- Floor of the electronics bay on a wheeled robot; it also locates the caster and the nose of the hood.
- Datum: caster swivel axis, x to the rear, z from the top of the frame members it lies on.
- Frame: outer edge 136 mm from the centre line at x = 0, widening 0.167 mm per mm rearward; members 25.4 mm wide. A 1.9 mm hood skin stands on their outer edge.
- Caster housing: 58 mm barrel at the datum, four M8 screws on an 80 mm circle at 45 degrees. A 6.35 mm plate backs this area from below; it reaches back to x = 82 and has 12 mm holes for the nuts of the two front box screws.
- Electronics box: four M5 screws from above at x = 70 and 340, y = ±66.
- Battery cable: grommet for a 32 mm hole at x = 385, y = 90.
- Hood nose: inner face at x = -83.1; two M5 screws from the front at y = ±58, z = 28.6.
- Bulkhead: front face at x = 430; its 3.04 mm side flanges run forward to x = 398 along the inside of the hood skin, almost down to the frame, and the deck's rear corners must clear them.
- Caster bumps: 450 N. 400 needed yearly.

One flat sheet with a single fold does every job here, so I cut it by laser and bend it on the brake. It is 3.04 mm 5052, which folds without cracking and welds to the frame. The caster's blows go mainly into the backing plate, so the deck needs no more thickness there.

The long edges stop 7 mm inside the frame's outer edge. That leaves about 5 mm for a weld bead beside the hood skin, and still rests the deck on more than 18 mm of each side member, except at the cut rear corners.

At the front a 160 mm wide lip turns up 39.6 mm above the deck, its outer face against the hood's nose. Nobody can hold a nut behind the lip or under the box, so all six M5 points are 6.4 mm holes for clinch nuts. The barrel gets a 58.6 mm hole, 0.6 mm over its size.

The model, in FreeCAD:

```python
"""Deck. About the caster's swivel axis; the lip at its front carries the nose of the hood."""

import FreeCAD as App
import Part
from FreeCAD import Vector
from math import cos, radians, sin, tan

X = Vector(1, 0, 0)
Y = Vector(0, 1, 0)
Z = Vector(0, 0, 1)
SIDES = -1, 1
SKIN = 1.9
PLATE = 3.04
TUBE = 25.4
CLEAR = {3: 3.4, 4: 4.5, 5: 5.5, 6: 6.6, 8: 9}
CLINCH = {4: (5.4, 7.9, 2), 5: (6.4, 8.7, 2)}  # hole, body, height
NOSE_X, NOSE_HALF, TAPER = -720, 122, 9.5
FRAME_Z = 190
DECK_Z = FRAME_Z + TUBE
DECK_TOP = DECK_Z + PLATE
DECK_INSET, DECK_END_X, DECK_LIP_HALF, DECK_LIP_TOP = 7, -212, 80, 258
NOSE_SCREW_Y, NOSE_SCREW_Z = 58, 244
SWIVEL_X = -635
HEAD_D = 58
HEAD_PCD = 80
BOX_X = -430
BOX_SCREWS = [(sx * 135, sy * 66) for sx in SIDES for sy in SIDES]
FEED_AT, FEED_D = (-250, 90), 32  # the battery lead's way through the deck


def half_width(x):
    """Half the outer width of base frame and hood at x."""
    return NOSE_HALF + (x - NOSE_X) * tan(radians(TAPER))


def holes(places, d, axis=Z, reach=8):
    """Cutters for holes through one wall, along axis at each place."""
    return [Part.makeCylinder(d / 2, 2 * reach, p - axis * reach, axis) for p in places]


def flange(x, half, t, width, radius, corner=3):
    """A bend up from the sheet's front edge at x and a plain flange of that flat width."""
    edge = Part.Face(Part.makePolygon([
        Vector(x, -half, 0), Vector(x, half, 0), Vector(x, half, t), Vector(x, -half, t), Vector(x, -half, 0)]))
    bend = edge.revolve(Vector(x, 0, t + radius), Y, 90)
    wall = Part.makeBox(t, 2 * half, width, Vector(x - radius - t, -half, t + radius))
    corners = [e for e in wall.Edges
               if abs(e.Length - t) < 1e-6 and e.CenterOfMass.z > t + radius + width / 2]
    return [bend, wall.makeFillet(corner, corners)]


def caster_holes():
    angles = [radians(45 + 90 * i) for i in range(4)]
    bolts = [Vector(HEAD_PCD / 2 * cos(a), HEAD_PCD / 2 * sin(a), 0) for a in angles]
    return holes([Vector(0, 0, 0)], HEAD_D + 0.6) + holes(bolts, CLEAR[8])


lip, front = NOSE_X + SKIN + 2.25 * PLATE, NOSE_X + 14
edge = [
    (lip, DECK_LIP_HALF),
    (front, DECK_LIP_HALF),
    (front, half_width(front) - DECK_INSET),
    (DECK_END_X - 26, half_width(DECK_END_X - 26) - DECK_INSET),
    (DECK_END_X, half_width(DECK_END_X) - 2 * DECK_INSET),
]
outline = [Vector(x - SWIVEL_X, s * y, 0) for s in SIDES for x, y in edge[::s]]
deck = Part.Face(Part.makePolygon(outline + outline[:1])).extrude(Z * PLATE)
deck = deck.multiFuse(flange(lip - SWIVEL_X, DECK_LIP_HALF, PLATE,
                             DECK_LIP_TOP - DECK_TOP - 1.25 * PLATE, radius=1.25 * PLATE)).removeSplitter()

cutters = holes([Vector(NOSE_X - SWIVEL_X, s * NOSE_SCREW_Y, NOSE_SCREW_Z - DECK_Z) for s in SIDES], CLINCH[5][0], X)
cutters += caster_holes()
cutters += holes([Vector(BOX_X - SWIVEL_X + x, y, 0) for x, y in BOX_SCREWS], CLINCH[5][0])
cutters += holes([Vector(FEED_AT[0] - SWIVEL_X, FEED_AT[1], 0)], FEED_D)

result = deck.cut(cutters)
Part.show(result)
```
